A side-acting test mechanism is bolted down by this half of its housing, which also guides the output bar. Sizes in mm; x from the left end, y forward from the split plane, z from the underside.

- Rear half: 42×40, upper corners cut 2, closes the guide at y0. Room forward: 11.
- Bar: 19.9×5.92, centred at z16, rear flank near y0, slides along x. Off-centre contact puts 57 N on each end of its guide.
- Alignment: 3 mm dowels at x/z 4/4 and 38/36, projecting 10 from the rear half, must slide in. M3 screws arrive from behind at 4/36 and 38/4, reaching y9.2.
- Pivot bush: 5.5 diameter, 4 long overall, flange 9×0.75, at x31, z31.5, running face y0.3.
- Mounting plate below: 3 m6×8 dowels at x11 and x31, projecting 4; M4 screw at x21, entering 5. All at y5.
- Indoors, 0–50 °C. Yearly need: 800.

The bar needs a long, straight guide, so a 20 × 6 mm channel runs the full 42 mm and leaves 4 mm of wall in front. The half is milled from aluminium 6061-T6 and hard anodised for the sliding bar. A bar loaded off centre bears on the channel's mouths, so both are chamfered 0.3 mm.

The mounting dowels press into seats 4 mm deep, with 2 mm left under the channel. The M4 thread opens into the channel, and a relief 1.5 mm deep in the channel's front wall gives the tap room to run out.

The lower corner holes pass 0.5 mm under the channel. One diagonal pair, reamed to 3.02 mm, slides over the m6 dowels with 0.012 to 0.018 mm of clearance, and the other is tapped M3, so no nuts are needed. Hard anodising would close the dowel holes by about 0.025 mm, to 2.995 mm, and the dowels would no longer slide in. All eight reamed holes and threads of this half are therefore masked with plugs before it is anodised. They stay bare, which does no harm indoors, and keep the sizes they were cut to.

The pivot bush sits in a blind seat, which keeps the outer face closed there. A 1.05 mm recess sets its flange at the required depth.

The part in CadQuery (millimetres):

```python
"""Front half. Carries the bar's channel and the mounting holes. Forward is -y here, so the brief's y values are negative.
All reamed holes and threads are masked before the half is hard anodised, so they keep the sizes given here."""

from math import radians, tan
import cadquery as cq

EDGE = 0.2
LEAD_IN = 0.3
PRESS = 0.02  # a reamed seat is this much under its m6 pin's nominal size
SLIP = 0.02  # or this much over
REAM_STOCK = 0.2  # on the diameter
REAM_RUN_OUT = 0.6  # where a pin or bush stops on a floor, an end mill takes this last length out
DRILL_POINT = 140
M3 = 3
M4 = 4
LENGTH, HEIGHT, HALF = 42, 40, 10
CORNER = 2
INSET = 4
DOWELS = [(INSET, INSET), (LENGTH - INSET, HEIGHT - INSET)]
SCREWS = [(INSET, HEIGHT - INSET), (LENGTH - INSET, INSET)]
CORNER_MOUTH = 3.3
PIN_D = 3
SHORT_PIN = 8
MOUNT_X, MOUNT_Y = LENGTH / 2, -HALF / 2
MOUNT_PITCH = 20
MOUNT_DOWELS = [(MOUNT_X + side * MOUNT_PITCH / 2, MOUNT_Y) for side in (-1, 1)]
MOUNT_DOWEL_OUT = 4
MOUNT_SEAT = SHORT_PIN - MOUNT_DOWEL_OUT
RELIEF_W, RELIEF_H, RELIEF_DEPTH = 8, 5, 7.5  # the M4 thread runs out here
BAR_H = 20
BAR_T = 6
BAR_Z = 16
BUSH_D = 5.5
PIVOT_BUSH_L = 4
FLANGE_D, FLANGE_T = 9, 0.75  # of the pivot's bushes
FLANGE_RELIEF = 0.8  # this chamfer on their seats clears the bend under the flange
PIVOT = (31, 31.5)
HUB_L = 5
CRANK_Y, END_PLAY = 0.35, 0.1
HUB_PLAY = 0.2  # between the flanges of the pivot's bushes
COLLAR_T = 0.5
POCKET_R = 1.6
FLANGE_GAP = 0.2
HUB_POCKET_R = FLANGE_D / 2 + FLANGE_GAP
HUB_DEPTH = CRANK_Y + HUB_L + END_PLAY / 2 + FLANGE_T
RECESS = COLLAR_T + HUB_L + HUB_PLAY + 2 * FLANGE_T - HUB_DEPTH
REAR = (0, 1, 0)
LEFT = (-1, 0, 0)
RIGHT = (1, 0, 0)


def swapped(points):
    """The ZX and YX workplanes take x as their second coordinate."""
    return [(b, a) for a, b in points]


def point_height(diameter):
    return diameter / 2 / tan(radians(DRILL_POINT / 2))


def blind_hole(mouth, diameter, depth, drill, drill_depth):
    """What a reamed or tapped hole takes away, down from z = 0: its mouth, its full size, and the drilled run-out."""
    r, core = diameter / 2, drill / 2
    return (
        cq.Workplane("XZ")
        .polyline([(0, 0), (0, -drill_depth - point_height(drill)), (core, -drill_depth), (core, -depth), (r, -depth), (r, r - mouth / 2), (mouth / 2, 0)])
        .close()
        .revolve(360, (0, 0), (0, 1))
    )


def seat(places, nominal, depth, fit=0.0):
    """A hole with a lead-in and a flat floor to stop on."""
    return places.cskHole(nominal + fit, nominal + 2 * LEAD_IN, 90, depth)


half = (
    cq.Workplane("XY", origin=(0, -HALF, 0))
    .box(LENGTH, HALF, HEIGHT, centered=False)
    .edges("|Y and >Z")
    .chamfer(CORNER)
    .faces("|Y")
    .edges()
    .chamfer(EDGE)
)

# Channel, with a lead-in on both rims
w = BAR_H / 2
half = half.cut(
    cq.Workplane("YZ", origin=(0, 0, BAR_Z))
    .polyline([(0, w + LEAD_IN), (-LEAD_IN, w), (-BAR_T, w), (-BAR_T, -w), (-LEAD_IN, -w), (0, -w - LEAD_IN)])
    .close()
    .extrude(LENGTH)
)

# Both mouths are chamfered, since a bar that is loaded off centre bears on them
for x, inward in ((0, RIGHT), (LENGTH, LEFT)):
    half = half.cut(
        cq.Workplane(cq.Plane(origin=(x, 0, BAR_Z), xDir=REAR, normal=inward))
        .rect(2 * (BAR_T + LEAD_IN), BAR_H + 2 * LEAD_IN)
        .extrude(2 * LEAD_IN, taper=45)
    )

half = half.cut(
    cq.Workplane("XZ", origin=(MOUNT_X, -BAR_T, BAR_Z - BAR_H / 2 + RELIEF_H / 2))
    .rect(RELIEF_W, RELIEF_H)
    .extrude(RELIEF_DEPTH - BAR_T)
    .edges("|Y")
    .fillet(POCKET_R)
)

rear = cq.Workplane("ZX")
front = cq.Workplane("XZ", origin=(0, -HALF, 0))
bottom = cq.Workplane("YX")

# Corner holes: sliding seats for the dowels, M3 threads for the screws; the lower two pass 0.5 under the channel
for diameter, points in ((PIN_D + SLIP, DOWELS), (M3, SCREWS)):
    half = half.copyWorkplane(rear).pushPoints(swapped(points)).cskHole(diameter, PIN_D + 2 * LEAD_IN, 90)
    half = half.copyWorkplane(front).pushPoints(points).cskHole(diameter, CORNER_MOUTH, 90)

# Seat of the pivot's bush, with a recess for its flange
half = half.copyWorkplane(rear).pushPoints(swapped([PIVOT])).hole(2 * HUB_POCKET_R, RECESS)
half = half.cut(
    blind_hole(BUSH_D + 2 * FLANGE_RELIEF, BUSH_D, PIVOT_BUSH_L, BUSH_D - REAM_STOCK, PIVOT_BUSH_L + REAM_RUN_OUT)
    .rotate((0, 0, 0), (1, 0, 0), -90)
    .translate((PIVOT[0], -RECESS, PIVOT[1]))
)

# Mounting face: two 3 m6 dowels and one M4 thread
half = seat(half.copyWorkplane(bottom).pushPoints(swapped(MOUNT_DOWELS)), PIN_D, MOUNT_SEAT, -PRESS)
half = (
    half.copyWorkplane(bottom)
    .pushPoints(swapped([(MOUNT_X, MOUNT_Y)]))
    .cskHole(M4, M4 + 2 * LEAD_IN, 90, BAR_Z - w + RELIEF_H / 2)
)

result = half
```
